- Piston at the top of a sliding seed tube. Blower air pushes it down; the ground pushes it up when the drone lands. It also forms the air jet.
- Datum: the barrel's lower stop, z up.
- Barrel: 24 mm bore with a flat 10.0 from the axis, which must keep the tube from turning.
- Seed tube: 13 outside, 11 inside, its top at the datum when fully out. Its seed window runs from 28 to 52 below the top.
- Upper stop: a 3 mm cross pin, 10 off the axis on a side 62° round from the flat, its underside at z = 164. Travel needed: 140.
- A blower motor 15 across hangs on the axis down to z = 148.
- Air: 4.5 kPa at the blower, about 4 kPa on the piston, and a flow of about 3.9 L/s.
- Upward load at the pin: 560 N.
- Gritty seed dust. Ten per drone, 200 a year.

Stop to stop is 164 mm, and 140 of that is travel, so the piston is 24 mm long. At the top it has to pass 16 mm up round the blower's motor. A cup 17 mm wide and 18 deep leaves 1 mm beside the motor and 2 mm beneath it. The wall outside the cup is where the cross pin lands.

The outside is 23.4 mm with a flat at 9.7, so it slides with 0.3 mm of play on each side and can turn by no more than 6°, which shifts the seed window by 0.7 mm. Air on its face pushes it out with about 4 kPa x 360 mm² = 1.4 N, helped by its weight.

Below, a 10.9 mm stem is glued into the seed tube. It is 28 mm long and ends at the window's upper edge, so air leaves just above the seed. Its 8 mm bore passes 3.9 L/s at 4.5 kPa; a cone leads into it. The tube butts against the piston, so the 560 N doesn't shear the glue. But the pin is 10 mm off the axis and tips the piston with up to 560 N x 10 mm = 5.6 N m. Over the stem's 28 mm that presses on the glue with at most 6 x 5600 / (10.9 x 28²) = 4 MPa, which epoxy bears.

It is turned from 6061-T6 bar, the flat is milled, and hard anodising resists the grit.

The part in build123d (millimetres):

```python
"""Guide collar. The guide tube's piston and its jet, which ends over the seed window. The blower's 4 kPa drives it out with 1.4 N."""

from build123d import *

GUIDE_D = 13
GUIDE_WALL = 1
COLLAR_D, COLLAR_L, COLLAR_FLAT, COLLAR_CUP, COLLAR_EDGE, GLUE_GAP = 23.4, 24, 9.7, (17, 18), 0.5, 0.1
JET_BORE = 8
JET_L = 28
ADD = Mode.ADD
CUT = Mode.SUBTRACT


def block(xs, ys, zs, mode=ADD):
    with Locations((min(xs), min(ys), min(zs))):
        Box(*(abs(b - a) for a, b in (xs, ys, zs)), align=Align.MIN, mode=mode)


def outline(corners):
    """A polygon; a corner's third number is its radius."""
    turn = sum(a[0] * b[1] - b[0] * a[1] for a, b in zip(corners, [*corners[1:], corners[0]]))
    with BuildSketch() as sketch:
        Polygon(*[c[:2] for c in corners[::1 if turn > 0 else -1]], align=None)
        for x, y, *radius in corners:
            if radius:
                fillet(sketch.vertices().sort_by_distance((x, y, 0))[0], radius[0])
    return sketch.sketch


def turned(corners, plane=Plane.XY, mode=ADD):
    """Corners (radius, height) revolved about the plane's normal."""
    revolve(plane * (Plane.XZ * outline(corners)), Axis(plane.origin, plane.z_dir), mode=mode)


JET_D = GUIDE_D - 2 * GUIDE_WALL - GLUE_GAP

r, jet, c, cup = COLLAR_D / 2, JET_D / 2, COLLAR_EDGE, COLLAR_L - COLLAR_CUP[1]
with BuildPart() as part:
    turned([(JET_BORE / 2, -JET_L), (jet - c, -JET_L), (jet, c - JET_L), (jet, 0), (r - c, 0), (r, c), (r, COLLAR_L - c), (r - c, COLLAR_L),
            (COLLAR_CUP[0] / 2, COLLAR_L), (COLLAR_CUP[0] / 2, cup), (JET_BORE / 2 + 2, cup), (JET_BORE / 2, cup - 5)])
    block((-r, r), (COLLAR_FLAT, r), (0, COLLAR_L), CUT)

result = part.part
```
